An upright duct brings fibre cords down to a rack, and its open front has to be closed. Distances "out" are from the duct's back face, "aside" from its centreline, "down" from the end of the cover above.

- The duct's walls end 91 mm out. Each carries a bead from 89.3 to 91 mm out, reaching 53.9 mm aside.
- The walls' inner faces are 49.7 mm aside at 84.5 mm out, leaning apart 1.5° toward the front.
- The duct runs from 18 to 280 mm down. Above it is a coupler, which the cover must bridge; its inner guide reaches 81 mm out.
- Between 5 and 12 mm down, barbs on the fitting's walls reach 53.3 mm aside.
- The front lies flush with the cover above, 100 mm out.
- It goes on and comes off by hand, many times, and must not slide down under its own weight.
- Indoors, 0 to 60 °C, UL 94 V-0.
- Quantity: 10,000 a year.

The cover must spring on, pull off and yet not creep down an upright duct. A constant section does all three, so it is extruded in rigid PVC and cut to 278.5 mm. That leaves a 1.5 mm seam at the top.

The strip is 1.6 mm thick, so its skirts can open over the beads. The hooks reach 0.6 mm under them and slope both ways. Deeper hooks would foul the fitting's barbs.

Against sliding, a 0.8 mm flange inside each edge is drawn 0.6 mm into the wall. As a 14 mm cantilever it presses with about 0.08 N/mm. Over 262 mm and two sides that is 42 N, or about 13 N of grip at a friction of 0.3. The cover weighs about 1 N. The flange tips bend inward as a lead-in, and stay clear of the coupler's guide.

The part in OpenSCAD (millimetres):

```openscad
// Drop cover: x runs down from its upper end, 1.5 mm below the cover above; y is aside, and z is out from the duct's back face.

$fn = 96;

BASE = 100;
HEIGHT = 100;
WALL = 2.5;
FLARE = 1.5;  // degrees that the walls lean out
// the bead that a cover hooks under
WALL_TOP = 91;
BEAD_OUT = 1.5;
BEAD_UNDER = 89.3;
COVER_HALF = 56.5;
COVER_CHAMFER = 8.5;
SKIRT_Z = 86;
BARB = 0.8;
BARB_LAND = 0.5;
BEAD_SEAT = 2.5;
STRIP_WALL = 1.6;  // a straight cover is a thin strip that springs open over the beads
// its hooks slope both ways, so that it pulls off by hand
HOOK = 0.6;
HOOK_RAMP = 0.8;
HOOK_LEAD = 1;
// soft inner flanges keep it from sliding along
FLANGE_WALL = 0.8;
FLANGE_Z = 84.5;
FLANGE_LEAN = 3.5;
FLANGE_LEAD = 2.4;
PINCH = 0.6;
SEAM = 1.5;
DROP_LONG = 280;
BEAD_Y = BASE / 2 + WALL_TOP * tan(FLARE) + BEAD_OUT;

// The outside of a duct's wall at height z.
function side(z) = BASE / 2 + z * tan(FLARE);

// A symmetric outline from its +x half.
function both_sides(half) =
    concat(half, [for (i = [len(half) - 1 : -1 : 0]) [-half[i][0], half[i][1]]]);

function cover_chamfer(inset) = COVER_CHAMFER - inset * (2 - sqrt(2));

// The filled outline of a cover, or of the room inside it.
module cover_outline(inset, under) {
    half = COVER_HALF - inset;
    top = HEIGHT - inset;
    edge = cover_chamfer(inset);
    polygon(both_sides([[half, under], [half, top - edge], [half - edge, top]]));
}

// A line of the given width through the points, with round ends.
module stroke(points, width) {
    for (i = [0 : len(points) - 2])
        hull() {
            translate(points[i]) circle(d = width);
            translate(points[i + 1]) circle(d = width);
        }
}

module hooks() {
    skirt = COVER_HALF - STRIP_WALL / 2;
    tip = BEAD_Y - HOOK;
    hook = BEAD_UNDER - HOOK_RAMP;
    polygon([
        [skirt, SKIRT_Z], [skirt, WALL_TOP], [BEAD_Y, WALL_TOP], [BEAD_Y, BEAD_UNDER],
        [tip, hook], [tip, hook - BARB_LAND], [tip + HOOK_LEAD, SKIRT_Z]
    ]);
}

// seat on the bead
module seat() {
    translate([BEAD_Y - BARB, WALL_TOP])
        polygon([[0, 0], [BEAD_SEAT, 0], [0, BEAD_SEAT]]);
}

// inner flange, which leans on the wall and has a lead-in
module flange() {
    nose = side(FLANGE_Z) - WALL + PINCH - FLANGE_WALL / 2;
    stroke([
        [nose - FLANGE_LEAD / 2, FLANGE_Z - FLANGE_LEAD],
        [nose, FLANGE_Z],
        [nose - FLANGE_LEAN, HEIGHT - STRIP_WALL]
    ], FLANGE_WALL);
}

module cover_profile() {
    difference() {
        cover_outline(0, SKIRT_Z);
        cover_outline(STRIP_WALL, 0);
    }
    for (m = [0, 1])
        mirror([m, 0]) {
            hooks();
            seat();
            flange();
        }
}

module cover(length) {
    rotate([90, 0, 90])
        linear_extrude(height = length)
            cover_profile();
}

length = DROP_LONG - SEAM;

cover(length);
```
